- Frames the service opening in the roof of a flameproof steel hull and carries its hatch. Datum: the opening's centre.
- Fills the space between the hull's walls, 436 across and 396 along; the roof plate behind it is 20 thick.
- Hatch: 422 x 382, corners R12, held by 30 M10 screws that reach 12 below its underside. They stand on a rectangle of 384 x 344, nine across and eight along.
- The hatch's seal groove ends 10 inside its edge. Within it, 25 of flat metal joint must remain.
- A battery 340 wide and 305 long must pass through.
- 10 bar inside the hull lifts the hatch with 149 kN.
- No hole may open into the hull. Rain and spray must not stand at the joint.
- 200 a year.

The opening is squeezed from two sides. The battery needs 340 x 305, and the flame joint takes 35 from the hatch's edge, 25 of path plus 10 for the seal. That leaves 352 x 312: 6 mm a side and 3.5 at each end.

I cut the frame by laser from 25 mm S355, which welds to the hull. Welding pulls it out of flat, so the seat is milled afterwards, 1 mm deep, to 24. The rim round it is milled down to 20, level with the roof. The seat then stands 4 mm proud and water runs off.

The thickness comes from the blind holes. Thread, tap run-out and drill point take 19 mm, which leaves nearly 5 under each hole. The average screw load is 149 / 30 = 5 kN. The frame is 42 wide all round.

CAD program (CadQuery, mm):

```python
"""Front coaming. Its rim is milled down to the top plate's level, so that the seat stands proud and drains.

The opening's centre lies at x = 0, y = -268, and z = 0 is the underside.
"""

import math
import cadquery as cq

HULL_HALF = 228
SIDE_T = 10
TUB_T = 8
INNER_HALF = HULL_HALF - SIDE_T
NOSE_Y = -474
TOP_T, BRIDGE_Y = 20, -70  # the top plate begins behind the front coaming
HATCH_HALF, HATCH_FRONT, HATCH_REAR = 211, -459, -77
HATCH_ACROSS, HATCH_ALONG = 9, 8
HATCH_LAP = 35
HATCH_EDGE = 19
HATCH_CORNER = 12
COAMING_T = 25
SEAT_DEPTH = 1
SEAT_Z = COAMING_T - SEAT_DEPTH
PITCH = {3: 0.5, 4: 0.7, 5: 0.8, 6: 1, 8: 1.25, 10: 1.5, 12: 1.75, 16: 2}


def tap(diameter, depth, pitch=None):
    """The cutter of a blind tapped hole down from the origin, with the tap drill's end below it."""
    pitch = pitch or PITCH[diameter]
    core, end = round(diameter - pitch + 0.04, 1) / 2, depth + 2 * pitch
    return (
        cq.Workplane("XZ")
        .polyline([(0, 0), (diameter / 2, 0), (diameter / 2, -depth), (core, -depth), (core, -end), (0, -end - core * math.tan(math.radians(20)))])
        .close()
        .revolve(360, (0, 0, 0), (0, 1, 0))
    )


def hatch_screws():
    xs = [(HATCH_HALF - HATCH_EDGE) * (2 * k / (HATCH_ACROSS - 1) - 1) for k in range(HATCH_ACROSS)]
    ys = [HATCH_FRONT + HATCH_EDGE + (HATCH_REAR - HATCH_FRONT - 2 * HATCH_EDGE) * k / (HATCH_ALONG - 1) for k in range(HATCH_ALONG)]
    return [(x, y) for x in xs for y in ys if x in (xs[0], xs[-1]) or y in (ys[0], ys[-1])]


def panel(half, front, rear, bottom, top):
    return (
        cq.Workplane("XY", origin=(0, (front + rear) / 2, bottom))
        .rect(2 * half, rear - front)
        .extrude(top - bottom)
    )


def hatch_panel(inset, bottom, top):
    return (
        panel(HATCH_HALF - inset, HATCH_FRONT + inset, HATCH_REAR - inset, bottom, top)
        .edges("|Z")
        .fillet(HATCH_CORNER)
    )


# The frame from side to side of the hull, with the seat on top
frame = (
    panel(INNER_HALF, NOSE_Y + TUB_T, BRIDGE_Y, 0, TOP_T)
    .union(hatch_panel(0, TOP_T, SEAT_Z))
    .cut(hatch_panel(HATCH_LAP, 0, COAMING_T))
)

# Blind tapped holes in the seat
screw = tap(10, 14.5).val()
screws = (
    cq.Workplane("XY", origin=(0, 0, SEAT_Z))
    .pushPoints(hatch_screws())
    .eachpoint(lambda loc: screw.moved(loc), True)
)

result = frame.cut(screws)
```
